We need the load-carrying underside of a notebook computer, 200,000 a year, for dry rooms and shoulder bags. Measured in mm from the middle, the front edge and the deck surface (x/y, z), M2 screws from below hold the side covers at ±122/24, ±122/113 and ±122/181 (z −16.5), the palm rest at −116/14, −62/14, 18/13, 116/14, −62/86 and 116/85 and the speaker deck at ±94/199 and ±94/229 (all z −11), the hinge feet at ±116/231, ±106/231 and ±106/207 (z −19), the keyboard at −66/103 and 75/171 (z −8.3), and the main board at seven points (z −17); 23 more from above hold disk, cooler and small units.

A 172.6 mm wide battery slides in from the rear to y 196.5, onto the main board's plug at x 74.5. Two sliders on the floor at ±40/181.5 hook into it, a sprung release on the right and a lock on the left; a knob under the floor moves each 3 mm to the left. A blower draws air at −92/145, and a dock enters with hooks at ±85/11 and pins at ±75/183 and meets the main board's 46 x 6 connector, which sits in the floor at 50/160. Palms press with 30 N, and each hinge twists with 0.38 N m.

One piece has to tie hinges, battery, boards and deck together in little height, so this is a die casting in aluminium A380 with a 1.4 mm floor, painted. Plastic of equal stiffness would be about three times as thick.

It is a tray 257.7 mm wide, open at the sides where the covers go on. Its 31 hollow towers rise from the floor with 1.5 degrees of draft, and the screw heads sink into them from below. The 23 seats for screws from above are solid posts, drilled 4.6 mm deep and tapped M2 after casting.

The battery bay has its own walls. The floor is cut away between x ±84, which leaves a ledge on each side for the pack to slide on. Two posts in front of the disk and behind it take the palm rest's ribs, and nine more carry the keyboard. Sixteen radial slots let air into the blower. The dock's hook slots are at least 7.5 x 3.5 mm, its pin holes 4 mm, and its connector opening 47 x 7 mm.

The model, in FreeCAD:

```python
"""Bottom housing."""

from math import radians, tan

import FreeCAD as App
import Part
from FreeCAD import Vector

SIDES = (1, -1)
DEPTH = 239
THICK = 20
POD = 23
INNER, EDGE = 129, 128.85  # the two sides of the seam at the side covers
WALL = 1.5
CAST = 1.4
PLAY = 0.2
FLOOR, POD_FLOOR = CAST - THICK, CAST - POD
HULL = [(0, -3.8), (16.2, -THICK), (187, -THICK), (193, -POD), (DEPTH - 0.7, -POD)]
WELL_FRONT = 93.5
DOCK_HOOKS, DOCK_PINS = [(s * 85, 11) for s in SIDES], [(s * 75, 183) for s in SIDES]
M2 = 2
M2_CLEAR = 2.6
M2_HEAD = 4.8
LUG_X = 122
LUG_YS = (24, 113, 181)
LUG_Z = -16.5
PALM_SCREWS, TOWER_Z = [(-116, 14), (-62, 14), (18, 13), (116, 14), (-62, 86), (116, 85)], -11
PALM_POSTS = [(-24, 89)]
DECK_SCREWS = [(s * 94, y) for s in SIDES for y in (199, 229)]
PITCH = 17.7
ROW = 17
FIELD_X, FIELD_Y = 7.5 * PITCH, WELL_FRONT + 1
PLATE_UNDER = -8.3
KEY_SCREWS = [(3.75 * PITCH - FIELD_X, FIELD_Y + ROW / 2), (11.75 * PITCH - FIELD_X, FIELD_Y + 4.5 * ROW)]
KEY_POSTS = [(-100, 113), (-105, 179), (0, 179), (108, 179), (-68, 115), (-65, 178), (20, 104), (100, 104), (30, 140)]
PAD_X = -17.5
SWITCH_Z = -5.5
POWER = (117.5, 205.5)
CARD = (50, -5)
BOARD, MAIN_Z, PORT_Z, INLET_Z = 1.2, -15.8, -10, -12
MAIN_SCREWS = [(-84, 89), (-40, 98), (60, 98), (124, 124), (116, 166), (88, 187), (-56, 168)]
PORT_SCREWS, INLET_SCREWS = [(120.5, 36), (120.5, 64.5)], [(-121, 211), (-113, 211)]
BUTTON_SCREWS, POWER_SCREW = [(PAD_X + s * 12.5, 24) for s in SIDES], (116, 213.5)
JACK_SCREWS, JACK_Z = [(119.5, 197.5), (121, 222)], -17
DISK_X = 56
DISK_Y = 54.5
DISK_TOP = -8.7
DISK_SCREWS = [(DISK_X + x, DISK_Y + y) for x, y in ((55, 15), (55, -15), (-55, 30.5), (-26, -40))]
PALM_RIB_Z = -4.4
RIB_POSTS, RIB_POST = [(DISK_X, 15), (DISK_X, 91.2)], (4, CAST)  # they carry the palm rest in front of the disk and behind it
CAGE_SCREWS, CAGE_UNDER = [(x, CARD[0] + s * 32) for x in (-108, -72) for s in SIDES], -8.2
CPU = (-24, 140)
HEAT_PLATE_Z = -12.1
COOLER_SCREWS = [(CPU[0] + s * 22, CPU[1] + t * 22) for s in SIDES for t in SIDES]
FAN = (-92, 145)
FAN_TOP = -11.4
FAN_SCREWS = [(-61, 146), (-92, 176)]
DOCK = (50, 160)
BAY_X, BAY_Y, LEDGE_X = 86.5, 196, 84
PLUG_X = 74.5
SLIDER_X = 40
SLIDER_Y = 181.5
SLIDE = 3
FINGER = 1.5
DETENT_X = 20.5
TOOTH = 1.25
DETENT = 0.95
DETENT_POST = 2.2
SPRING_L = 12
SPRING_Z = FLOOR + 2
HINGE_Y = 231
FOOT_Z = -19
FOOT_LEG_X = 106
FOOT_LEG = 24
FOOT_SCREWS = [(s * x, y) for s in SIDES for x, y in ((116, HINGE_Y), (FOOT_LEG_X, HINGE_Y), (FOOT_LEG_X, HINGE_Y - FOOT_LEG))]


def outline(x, y, size, z, r=0):
    """The wire of a rectangle centred on x, y with corners r."""
    a, b = size[0] / 2 - r, size[1] / 2 - r
    corners = [Vector(x + a, y + b, z), Vector(x - a, y + b, z), Vector(x - a, y - b, z), Vector(x + a, y - b, z)]
    if not r:
        return Part.makePolygon(corners + corners[:1])
    arcs = [Part.makeCircle(r, c, Vector(0, 0, 1), 90 * i, 90 * i + 90) for i, c in enumerate(corners)]
    edges = []
    for arc, following in zip(arcs, arcs[1:] + arcs[:1]):
        start = arc.valueAt(arc.LastParameter)
        end = following.valueAt(following.FirstParameter)
        edges += [arc, Part.makeLine(start, end)]
    return Part.Wire(edges)


def block(x0, x1, y0, y1, z0, z1, r=0, draft=0):
    """A rectangle with corners r, extruded from z0 to z1."""
    return pads([((x0 + x1) / 2, (y0 + y1) / 2)], (x1 - x0, y1 - y0), z0, z1, r, draft)


def pads(spots, size, z0, z1, r=0, draft=0):
    """A pattern of rectangles, or of circles if size is a diameter, extruded from z0 to z1."""
    shrink = abs(z1 - z0) * tan(radians(draft))
    solids = []
    for x, y in spots:
        if not isinstance(size, tuple):
            if draft:
                solid = Part.makeCone(size / 2, size / 2 - shrink, z1 - z0, Vector(x, y, z0))
            else:
                solid = Part.makeCylinder(size / 2, z1 - z0, Vector(x, y, z0))
        elif draft:
            end = outline(x, y, grown(size, -shrink), z1, max(r - shrink, 0))
            solid = Part.makeLoft([outline(x, y, size, z0, r), end], True, True)
        else:
            solid = Part.Face(outline(x, y, size, z0, r)).extrude(Vector(0, 0, z1 - z0))
        solids.append(solid)
    return solids


def grown(size, by):
    return size[0] + 2 * by, size[1] + 2 * by


def hull(inset, top, side, corner=5):
    """The base seen from the side, extruded from -side to side."""
    points = [Vector(-side, y, z) for y, z in HULL + [(DEPTH, top), (HULL[0][0], top)]]
    profile = Part.Face(Part.makePolygon(points + points[:1]))
    if inset:
        profile = profile.makeOffset2D(-inset, 2)
    body = profile.extrude(Vector(2 * side, 0, 0))
    bottom = min(body.Faces, key=lambda f: f.CenterOfMass.z)
    back = max(bottom.Edges, key=lambda e: e.CenterOfMass.y)
    return body.makeFillet(corner - inset, [back])


def vent(x, y, length, width, angle):
    """A slot through the floor, turned by angle from the x axis."""
    r = width / 2
    a = length / 2 - r
    wire = Part.Wire([
        Part.LineSegment(Vector(-a, -r, 0), Vector(a, -r, 0)).toShape(),
        Part.Arc(Vector(a, -r, 0), Vector(a + r, 0, 0), Vector(a, r, 0)).toShape(),
        Part.LineSegment(Vector(a, r, 0), Vector(-a, r, 0)).toShape(),
        Part.Arc(Vector(-a, r, 0), Vector(-a - r, 0, 0), Vector(-a, -r, 0)).toShape(),
    ])
    solid = Part.Face(wire).extrude(Vector(0, 0, CAST))
    solid.Placement = App.Placement(Vector(x, y, -THICK), App.Rotation(Vector(0, 0, 1), angle))
    return solid


TOWERS = [([(s * LUG_X, y) for s in SIDES for y in LUG_YS], LUG_Z), (PALM_SCREWS + DECK_SCREWS, TOWER_Z), (KEY_SCREWS, PLATE_UNDER), (FOOT_SCREWS, FOOT_Z), (MAIN_SCREWS, MAIN_Z - BOARD)]
TAPPED = [(PORT_SCREWS, PORT_Z - BOARD), (INLET_SCREWS, INLET_Z - BOARD), (BUTTON_SCREWS + [POWER_SCREW], SWITCH_Z - BOARD), (JACK_SCREWS, JACK_Z),
          (DISK_SCREWS, DISK_TOP), (CAGE_SCREWS, CAGE_UNDER), (COOLER_SCREWS, HEAT_PLATE_Z), (FAN_SCREWS, FAN_TOP - 2)]
TAP_DEPTH, DRILL_DEPTH, TAP_DRILL = 3.9, 4.6, 1.6

outside = hull(0, -WALL, EDGE)
housing = (
    outside
    .cut(hull(CAST, 2, INNER))
    .cut(block(-INNER, INNER, 0, 10, -3, 0))
    .fuse(block(-BAY_X - 2.1, BAY_X + 2.1, BAY_Y - 2.1, DEPTH + 5, -POD, -WALL, r=2, draft=1))  # walls of the battery bay
)
for spots, top in TOWERS:
    housing = housing.fuse(pads(spots, 7.4 + 2 * (top + POD) * tan(radians(1.5)), -POD, top, draft=1.5))
for spots, top in TAPPED + [(KEY_POSTS, PLATE_UNDER), (PALM_POSTS, -WALL), ([POWER], SWITCH_Z - BOARD)]:
    housing = housing.fuse(pads(spots, 4.4 + 2 * (top + POD) * tan(radians(1.5)), -POD, top, draft=1.5))
housing = (
    housing
    .fuse(pads(RIB_POSTS, grown(RIB_POST, (PALM_RIB_Z + POD) * tan(radians(1.5))), -POD, PALM_RIB_Z, r=1, draft=1.5))
    .fuse(pads(COOLER_SCREWS, 9.6, -POD, MAIN_Z - BOARD, draft=1.5))  # carry the board against the thermal pad
    .fuse(pads([(SLIDER_X - 10 - SPRING_L - 1, SLIDER_Y)], (2, 6), FLOOR, SPRING_Z + 1))  # seat of the release's spring
    .fuse(pads([(DETENT_X - SLIDER_X - SLIDE / 2, SLIDER_Y + FINGER / 2 + TOOTH - DETENT + DETENT_POST / 2)], DETENT_POST, FLOOR, FLOOR + 3))  # the lock's tooth clicks past this post
    .common(outside)
    .removeSplitter()
    .cut(block(-BAY_X - 0.35, BAY_X + 0.35, BAY_Y - 0.35, DEPTH + 5, -WALL, POD_FLOOR, draft=1))
    .cut(block(-LEDGE_X, LEDGE_X, BAY_Y, DEPTH + 5, -POD, POD_FLOOR))
    .cut(block(-BAY_X, BAY_X, DEPTH - 5, DEPTH + 5, -POD, POD_FLOOR))
    .cut(pads([(s * SLIDER_X - 0.5, BAY_Y - 1) for s in SIDES], (10, 6), -WALL, FLOOR, draft=1))  # for the hooks of the battery's sliders
    .cut(pads([(PLUG_X, BAY_Y - 1)], (20, 6), -WALL, MAIN_Z - BOARD, draft=1))
)
for spots, top in TOWERS:
    housing = housing.cut(pads(spots, M2_HEAD + 2 * (top - CAST + POD) * tan(radians(1.5)), -POD, top - CAST, draft=1.5))
    housing = housing.cut(pads(spots, M2_CLEAR, top - CAST, top))
for spots, top in TAPPED:
    housing = housing.cut(pads(spots, M2, top - TAP_DEPTH, top))
    housing = housing.cut(pads(spots, TAP_DRILL, top - DRILL_DEPTH, top))

front_vents = [vent(-46 + 6 * i, 62, 16, 3, 90) for i in range(7)]
fan_vents = []
for i in range(16):
    angle = i * 360 / 16
    spot = Vector(*FAN, 0) + App.Rotation(Vector(0, 0, 1), angle).multVec(Vector(15.5, 0, 0))
    fan_vents.append(vent(spot.x, spot.y, 14, 2.6, angle))
housing = (
    housing
    .cut(pads([(s * SLIDER_X - SLIDE / 2, SLIDER_Y) for s in SIDES], (12 + SLIDE + PLAY, 4.4), -THICK, FLOOR))
    .cut(pads([DOCK], (47, 7), -THICK, FLOOR, r=1))
    .cut(pads(DOCK_HOOKS, (8, 4), -THICK, -9, r=1, draft=1.5))
    .cut(pads(DOCK_PINS, 4, -THICK, FLOOR))
    .cut(front_vents)
    .cut(fan_vents)
    .removeSplitter()
)

result = housing
Part.show(result)
```
